A dust bin sits on the floor of a robot vacuum's chassis, and dirty air rises into it through an inlet. Seal the gap between the two.

The inlet is 10 × 32 mm with 4 mm corner radii, the same in both parts. Take the chassis floor round it as the datum: the bin's flat underside stops 2.5 mm above. A joint in that floor runs round the inlet, up to 1.35 mm from its edge, and has to be covered as well.

Suction is up to 1,500 Pa. Two magnets hold the bin down with 15 N, and another seal already pushes back with 2.4 N. The owner lifts the bin out after each cleaning, so the seal must stay on the chassis and recover every time. Sand and hair pass through the opening. 60,000 a year.

The magnets have only 15 N to give, so the seal has to be very soft. Polyurethane foam presses back with about 5 kPa when squeezed to two thirds, more than three times the 1,500 Pa it seals against. Solid rubber over the same gap would lift the bin.

I make it 3.5 mm thick. In the 2.5 mm gap it is squeezed to 71 %, and there is 1 mm in hand for warped parts.

The ring is 3 mm wide all round, which covers the joint in the floor and leaves more than 1.6 mm beyond it to stick to. Its area is about 260 mm², so it pushes up with 260 × 0.005 = 1.3 N. With the other seal that makes 3.7 N of the 15.

The hole matches the inlet exactly, so there is no step to collect hair. It is a flat ring, die-cut from self-adhesive sheet, which keeps it on the chassis when the bin comes out.

The model, in build123d:

```python
"""Inlet gasket."""

from build123d import *

SLOT_X, SLOT_Y, SLOT_R = (20, 30), 16, 4  # suction throat: 2.4 l/s through its 306 mm2 is 8 m/s, at which sand and rice rise
INLET_GASKET_T = 3.5
GASKET_W = 3


def rect(x0, x1, y0, y1, r=0):
    with BuildSketch() as outline:
        with Locations(((x0 + x1) / 2, (y0 + y1) / 2)):
            size = abs(x1 - x0), abs(y1 - y0)
            RectangleRounded(*size, r) if r else Rectangle(*size)
    return outline.sketch


def slot_outline(by=0):
    return rect(SLOT_X[0] - by, SLOT_X[1] + by, -SLOT_Y - by, SLOT_Y + by, SLOT_R + by)


outline = slot_outline(GASKET_W) - slot_outline()
thickness = INLET_GASKET_T

with BuildPart() as cut:
    extrude(outline, thickness)

result = cut.part
```
